This hub joins a toy robot's flipper to the body and lets it swing 110°; z runs outward along its axis from the foot of a slip clutch that drives it from within. The clutch's plate, 10.4 mm across and at rest from z 1.3 to 2.8, has two keyways 2.1 mm wide from radius 4.5 outward, which horns lengthen to z 3.4, and a tooth sweeps below it up to z 1.9; a spring of 8.6 mm, a washer and a 4 mm screw head fill the axis up to z 9.3. The body's frame, in two halves that part through the axis, offers a 13.4 mm bore from z 2.2 to 6.7, inboard of that a groove for a flange, 16.2 mm across and from z 0.3 to 2.2 at the bore's edge, and stops within radius 10.5, 57° each side of mid-travel, while the flipper begins at z 6.9 and is held by a 2.2 mm screw on the axis from z 12.7. A child may pull the flipper lengthwise with 70 N at z 22; 40,000 hubs are needed yearly.

The pull acts about 17.5 mm beyond the middle of the bore, which makes 70 x 0.0175 = 1.2 N m of bending. The servo must not feel it, so a 13.2 mm journal fills the bore and a 16 mm flange runs in the groove. The flange's faces slope by 3°, which gives the groove draft. A lug 5.5 mm wide reaches out to 10.3 mm for the stops.

The hub is hollow, with a 10.7 mm bore for the clutch. Two keys engage the plate. They begin at z 2.2, 0.3 mm beyond the tooth, which can therefore pass as the clutch slips.

Outboard, a 12 mm nose with flats 7.2 mm apart turns the flipper. Its end wall is 1.3 mm thick, and the screw's head lies behind it, 0.3 mm clear of the clutch's screw.

Acetal slides well and wears little. Injection moulding parts it at the flange's rim, so no seam crosses the journal.

The model, in CadQuery:

```python
"""Shoulder hub. Along z from the clutch's foot; the stop lug points to -x."""

import math
import cadquery as cq

RIB_DRAFT = 0.6
PLAY, LEAD_IN = 0.1, 0.3  # a side, between moulded pieces
HEAD_D = 4.2
CLEAR = 2.5
LUG_W = 5.5
CLUTCH_GAP = 0.3
CLUTCH_FACE = 1.3
TOOTH_H = 0.6
KEY_W, KEY_ROOT, KEY_START, CLUTCH_BORE = 2, 4.55, CLUTCH_FACE + TOOTH_H + 0.3, 10.7  # the keys begin beyond the tooth, which passes them as the clutch slips
HUB_D, HUB_FLANGE_D, HUB_LUG_R, HUB_NOSE_D, HUB_FLATS = 13.2, 16, 10.3, 12, 7.2
HUB_FLANGE = 2.2
HUB_STEP = 9.3
HUB_END = 12.7
HUB_WALL = 1.3
HUB_CONE = 3


def tan(degrees):
    return math.tan(math.radians(degrees))


def turned(points):
    """A solid of revolution about z through points (radius, height)."""
    return cq.Workplane("XZ").polyline(points).close().revolve(360, (0, 0, 0), (0, 1, 0))


def hub_flange(grow=0):
    """Flange and lug of a shoulder hub lie within this disc; its faces are flat cones, so that their groove has draft."""
    inner, outer, low, high = CLUTCH_BORE / 2 + LEAD_IN, HUB_LUG_R + 1, CLUTCH_GAP - grow, HUB_FLANGE + grow
    fall = (outer - inner) * tan(HUB_CONE)
    return turned([(0, low), (inner, low), (outer, low + fall), (outer, high - fall), (inner, high), (0, high)])


def flatted(d, flats, z):
    """A circle with two flats, at height z."""
    x, y = math.sqrt(d**2 - flats**2) / 2, flats / 2
    return (
        cq.Workplane("XY", origin=(0, 0, z))
        .moveTo(-x, -y)
        .lineTo(x, -y)
        .threePointArc((d / 2, 0), (x, y))
        .lineTo(-x, y)
        .threePointArc((-d / 2, 0), (-x, -y))
        .close()
    )


r, bore, inside = HUB_D / 2, CLUTCH_BORE / 2, HUB_STEP - HUB_WALL

hub = turned([(0, CLUTCH_GAP + 1), (r, CLUTCH_GAP + 1), (r - 0.08, HUB_STEP - LEAD_IN), (r - 0.08 - LEAD_IN, HUB_STEP), (0, HUB_STEP)])
nose = flatted(HUB_NOSE_D, HUB_FLATS, HUB_STEP).extrude(HUB_END - HUB_STEP, taper=RIB_DRAFT)
hub = hub.union(nose).faces(">Z").edges().chamfer(LEAD_IN)

lug_x = math.sqrt(HUB_LUG_R**2 - (LUG_W / 2) ** 2)
lug = (
    cq.Workplane("XY")
    .moveTo(0, -LUG_W / 2)
    .lineTo(-lug_x, -LUG_W / 2)
    .threePointArc((-HUB_LUG_R, 0), (-lug_x, LUG_W / 2))
    .lineTo(0, LUG_W / 2)
    .close()
    .extrude(HUB_STEP)
)
flange = cq.Workplane("XY").circle(HUB_FLANGE_D / 2).extrude(HUB_STEP).union(lug)
hub = hub.union(flange.intersect(hub_flange()))

hub = hub.cut(
    turned([(0, CLUTCH_GAP), (bore + LEAD_IN, CLUTCH_GAP), (bore + 0.03, CLUTCH_GAP + LEAD_IN), (bore - 0.05, inside), (CLEAR / 2, inside), (CLEAR / 2, HUB_END), (0, HUB_END)])
)
hub = hub.cut(flatted(2 * (KEY_ROOT - PLAY), HEAD_D + 0.6, inside).extrude(HUB_END - HUB_STEP, taper=RIB_DRAFT))  # room for both screws' heads

key_x = (KEY_ROOT + bore + 0.4) / 2
keys = (
    cq.Workplane("XY", origin=(0, 0, KEY_START))
    .pushPoints([(-key_x, 0), (key_x, 0)])
    .rect(bore + 0.4 - KEY_ROOT, KEY_W - 0.06)
    .extrude(inside + 0.5 - KEY_START)
)
hub = hub.union(keys)

result = hub
```
